A rover's main switch must be easy to hit from above, but the best place for it lies in front of the computer's memory card.

Design the part that carries the switch there. Datum: the deck's top on the rover's centre line, level with the card; x forward, y left.
- Rocker switch: body 19 x 12.7 mm, flange 21 x 15, 17.1 deep with its tabs. It snaps into a thin panel. Two 1.6 mm leads reach it from the rear.
- The card is 11 mm wide and ends at y 35. Two fingers must be able to pinch it from the left.
- The deck ends at y 50. Under the card it has a notch 20 mm wide, from y 31 outward. It has a 3.4 mm hole at x 25, y 44 and a 2.7 mm hole at x −16, y 44. Both can be reached from below.
- The part may overhang the deck as far as y 60.
- Indoor use; one piece, no tooling.

Card and switch want the same spot, so the box bridges the card. An arch 22 mm wide and 17 high runs right through it and leaves room for the fingers. The switch goes behind the arch, in a chamber under a 1.6 mm roof with a 19.4 x 13.1 mm cut-out.

The box is 24 mm high there. The switch's tabs end 6.9 mm above the deck, 3.9 mm over the chamber's 3 mm floor. An opening in the rear wall lets the leads in.

At the front, an M3 screw goes down through a 5 mm foot, with its head in a 7 mm well. At the rear the switch is in the way from above, so a tapping screw comes up from below into a 1.7 mm pilot. The body is 20 mm wide and overhangs the deck by 6 mm.

Sintered PA12 gives arch, chamber and bosses in one piece, and the powder leaves through the switch's cut-out.

The model, in build123d:

```python
"""Switch box. Its origin lies on the deck's top at y 46 of the brief's datum, so y 0 here is the middle of the box's width."""

from build123d import *

M3_CLEAR = 3.4
TAP_PILOT = 1.7
CARD_BAY = (22, 17)
SWITCH_BOX_W = 20
SWITCH_FOOT = 5
SWITCH_WALL = 1.6
SWITCH_PROFILE = [(-36, 0), (-36, 24), (8.5, 24), (17, 17), (23, 14.5), (29.5, 8), (29.5, 0)]
SWITCH_BOLT, SWITCH_SCREW = (25, -2), (-16, -2)  # the rear one comes from below
ROCKER_X, ROCKER_HOLE, SWITCH_FLOOR = -23.5, (19.4, 13.1), 3
UP = (Align.CENTER, Align.CENTER, Align.MIN)
CUT = Mode.SUBTRACT
Z = Vector(0, 0, 1)


def block(x0, x1, y0, y1, z0, z1, mode=Mode.ADD):
    with Locations(((x0 + x1) / 2, (y0 + y1) / 2, (z0 + z1) / 2)):
        Box(abs(x1 - x0), abs(y1 - y0), abs(z1 - z0), mode=mode)


def rod(d, start, way, length, mode=Mode.ADD):
    with Locations(Location(Plane(start, z_dir=way))):
        Cylinder(d / 2, length, align=UP, mode=mode)


(rear, top), half, (bay, bay_high) = SWITCH_PROFILE[1], SWITCH_BOX_W / 2, CARD_BAY
with BuildPart() as box:
    with BuildSketch(Plane.XZ) as side:
        Polygon(*reversed(SWITCH_PROFILE), align=None)
        fillet(side.vertices().filter_by(lambda v: v.Y > 1), 2)
        RectangleRounded(bay, 2 * bay_high, 4, mode=CUT)  # it bridges the way to the memory card
    extrude(amount=half, both=True)
    block(rear + SWITCH_WALL, -bay / 2 - SWITCH_WALL, SWITCH_WALL - half, half - SWITCH_WALL, SWITCH_FLOOR, top - SWITCH_WALL, CUT)
    with Locations((ROCKER_X, 0, top)):  # cut-out of a 21 x 15 rocker switch
        Box(*ROCKER_HOLE, 3 * SWITCH_WALL, mode=CUT)
    block(rear, rear + 2, 1, half - SWITCH_WALL, 6, 17, CUT)  # for the leads
    rod(5.5, (*SWITCH_SCREW, 0), Z, 10)
    rod(TAP_PILOT, (*SWITCH_SCREW, 0), Z, 8.5, CUT)
    rod(M3_CLEAR, (*SWITCH_BOLT, 0), Z, top, CUT)
    rod(7, (*SWITCH_BOLT, SWITCH_FOOT), Z, top, CUT)

result = box.part
```
